Owners must be able to free a robot vacuum's roller of hair without tools. Design the frame under the roller that keeps it in place, lets dirt in and comes off by hand.

Datum: the roller's axis at mid-length; x to the rear, y to the left, z to the floor. The roller is 37 in diameter and spans y ±77. The drive's hexagon reaches 4.7 into its left end and carries it there. A loose round cap at its right end, 29.6 in diameter, spans y −77.4 to −84.4 and lies in an open cradle; it must neither drop nor slide out. The housing's rim is at z 7.7 and reaches y ±97.

The housing offers a bar at x −24.7 to −22.5, z 4.9 to 7.7, and ledges at z 4, x 29.5 to 30.2, y ±45 to ±58. A soft scraper behind the roller has four pegs, 2.4 at the neck and 3.4 at the head, at x 21, y ±30 and ±73.

The floor lies at z 18.3; only bristles and scraper should touch it. Crumbs come from the front. 60,000 a year.

The frame is a shallow ABS tray with 2 mm walls, 1.8 mm at the ends, and its underside at z 17, so it runs 1.3 mm above the floor. One open window, 33 × 154.6 mm, leaves the roller free over its whole length; there are no cross bars for hair to wrap round. Between the ends the front bar stands back by 1.7 mm, so crumbs pass under it.

At the left the drive's hexagon carries the roller; at the right the closed end keeps it in. The tray's inner face lies at z 15, just 0.2 mm from the round cap, and a wedge beside the cap stops it from sliding outward.

For removal by hand, three tongues hook under the front bar and two looped spring clips catch behind the rear ledges. Each clip is moulded in one piece with the frame and has a notch beside it for a finger. More notches in the end walls help to lift it.

Four stepped holes, 2.5 and 3.8 mm, take the scraper's pegs. One rear slide in the mould frees the clips' barbs.

CAD program (build123d, mm):

```python
"""Guard. The origin is the robot's, not the roller's: the roller's axis lies at x 52, z 61.5, and z points to the floor."""

from build123d import *

DRAFT = 0.6
WALL = 2.0
CHASSIS_WALL = 2.6
SKIN_Z = 69
BAY_FRONT = 26


def paired(*points):
    """Each point and its twin on the other side of the robot."""
    return [(p[0], side * p[1]) for p in points for side in (1, -1)]


ROLLER_X = 52
ROLLER_HALF = 77
HEAD_Y = (-93, 80)
HEAD_HALF = 97
HEAD_TOP = 69.2
SILL_X = (BAY_FRONT + 1.3, 29.5)  # the bar that the guard's tongues hook under
CAP_L = 7
GUARD = [(31, HEAD_TOP), (31.2, 75.3), (36, 78.5), (75.5, 78.5), (83, 72.3), (83.2, HEAD_TOP)]
GUARD_Z, GUARD_WINDOW = 78.5, (37, 70)
MOUTH = [(29, 72.6), (34.2, 76.8), (40, 76.8)]  # the front bar stands back between the end skids, and lets crumbs in
GUARD_END = [(35, HEAD_TOP - 1), (64, HEAD_TOP - 1), (60.5, GUARD_Z - WALL), (35.5, GUARD_Z - WALL)]
CLIP_NOTCH, CLIP_Y = (37, 66), (45.5, 57.5)
GUARD_TONGUES, TONGUE_W = (-50, 5, 55), 11
SCRAPER_PEGS, SCRAPER_PEG_D = [(73, 30), (73, 73)], 2.4


def outline(points, r=0):
    with BuildSketch() as sketch:
        Polygon(*points, align=None)
        if r:
            fillet(sketch.vertices(), r)
    return sketch.sketch


def plate(x0, x1, y0, y1=None, r=0):
    """A rectangle; without y1 it spans y0 to each side."""
    y0, y1 = (-y0, y0) if y1 is None else sorted((y0, y1))
    return outline([(x0, y0), (x1, y0), (x1, y1), (x0, y1)], r)


def disc(d, *places):
    with BuildSketch() as sketch:
        with Locations(*(places or [(0, 0)])):
            Circle(d / 2)
    return sketch.sketch


def twins(sketch):
    """A sketch and its mirror image on the robot's other side."""
    return sketch + outline_mirror(sketch)


def outline_mirror(sketch):
    with BuildSketch() as other:
        add(sketch.mirror(Plane.XZ))
    return other.sketch


def inset_line(points, d):
    """A polyline moved d to its right."""
    ways = [Vector(*b) - Vector(*a) for a, b in zip(points, points[1:])]
    normals = [Vector(w.Y, -w.X).normalized() for w in ways]
    mitres = [(a + b) / (1 + a.dot(b)) for a, b in zip([normals[0], *normals], [*normals, normals[-1]])]
    return [(p[0] + d * m.X, p[1] + d * m.Y) for p, m in zip(points, mitres)]


def drawn(sketch, z0, z1, slope=DRAFT):
    """The sketch at z0, extruded to z1 and narrowing by the draft; a negative draft widens it."""
    way, solids = (0, 0, 1 if z1 > z0 else -1), []
    for face in sketch.faces():
        with BuildPart() as prism:
            extrude(Pos(0, 0, z0) * face, abs(z1 - z0), dir=way)
            if slope:
                draft([f for f in prism.faces() if abs(f.normal_at().Z) < 0.01], Plane((0, 0, z0), z_dir=way), slope)
        solids += prism.solids()
    return Part(Compound(solids).wrapped)


def across(profile, y0, y1):
    """A profile in x and z, extruded from y0 to y1."""
    with BuildPart() as prism:
        extrude(Plane.XZ.offset(-y0) * profile, abs(y1 - y0), dir=(0, 1 if y1 > y0 else -1, 0))
    return prism.part


def lengthwise(profile, x0, x1, slope=0):
    """A profile in y and z, extruded from x0 to x1."""
    return Plane.YZ.location * drawn(profile, x0, x1, slope)


def rise(sketch, z0, z1, slope=DRAFT):
    add(drawn(sketch, z0, z1, slope))


def sink(sketch, z0, z1, slope=DRAFT):
    add(drawn(sketch, z0, z1, slope), mode=Mode.SUBTRACT)


def cut(*tools):
    add(list(tools), mode=Mode.SUBTRACT)


def holes(d, places, z0, z1):
    sink(disc(d, *places), z0, z1, 0)


def guard_body(inset):
    line, dip = inset_line(GUARD, inset), inset_line(MOUTH, inset)
    mouth = across(outline([*dip, (dip[-1][0], 82), (dip[0][0], 82)]), -100, 100) & drawn(plate(20, 90, ROLLER_HALF + 0.3 + inset), 70, 83, 0)
    return (across(outline([(line[0][0], HEAD_TOP), *line[1:-1], (line[-1][0], HEAD_TOP)]), -100, 100) & drawn(plate(20, 90, HEAD_HALF - 0.9 * inset), HEAD_TOP, 80)) - mouth


def guard_ends():
    """Finger notches in the end walls."""
    return [across(outline(GUARD_END), side * (HEAD_HALF - 3), side * (HEAD_HALF + 1)) for side in (1, -1)]


CLIP = [(74.5, 77), (74.8, 58), (75.8, 56.8), (78.3, 56.8), (79.4, 58), (80.2, 62.4), (82.2, 64.6), (82.2, 65.3), (80.8, 65.3), (81.2, 73), (82.2, 74), (81.4, 75.8), (79.9, 75.8), (79.3, 65), (78.1, 58.6), (77.7, 58.1), (76.4, 58.1), (76, 58.6), (75.8, 77)]


def clip_notches():
    return drawn(twins(plate(CLIP[-1][0], 90, *CLIP_NOTCH)), HEAD_TOP, GUARD_Z, -DRAFT)


def clip_widths():
    return drawn(twins(plate(70, 95, *CLIP_Y)), GUARD_Z + 2, 50)


under, front, (toe, bar), catch = GUARD_Z - WALL, GUARD[0][0], SILL_X, SKIN_Z - CHASSIS_WALL - 0.2
cap_end = -ROLLER_HALF - 0.6 - CAP_L
tongue = outline([(toe + 0.1, 65), (bar + 1.2, 64.8), (front + 1.9, 68), (front + 2, 70), (front + 0.1, 70), (front, HEAD_TOP), (bar + 0.25, HEAD_TOP), (bar + 0.2, catch), (toe + 0.1, catch)])
with BuildPart() as part:
    add(guard_body(0))
    cut(guard_body(WALL))
    sink(plate(*GUARD_WINDOW, ROLLER_HALF + 0.3, r=1), under - 2, GUARD_Z + 1, 0)
    cut(clip_notches(), *guard_ends())
    add(across(outline(CLIP), -100, 100) & clip_widths())
    add([across(tongue, y - TONGUE_W / 2, y + TONGUE_W / 2) for y in GUARD_TONGUES])
    # a wedge that pushes the roller home and keeps its cap in, and ribs that close the ends
    add(lengthwise(outline([(cap_end - 2.2, under), (cap_end, under), (cap_end - 0.1, 72), (cap_end - 1.3, 68), (cap_end - 2.1, 68)]), -100, 100) & drawn(plate(ROLLER_X - 10, ROLLER_X + 10, 100), under, 60))
    rise(plate(MOUTH[-1][0] - 1, 72, HEAD_Y[1] - 1.8, HEAD_Y[1] - 0.2) + plate(36, 68, HEAD_Y[0] + 0.2, HEAD_Y[0] + 1.8), under, GUARD_Z - 3.6, 0)
    holes(SCRAPER_PEG_D + 0.1, paired(*SCRAPER_PEGS), under, GUARD_Z)
    holes(SCRAPER_PEG_D + 1.4, paired(*SCRAPER_PEGS), GUARD_Z - WALL / 2, GUARD_Z)

result = part.part
```
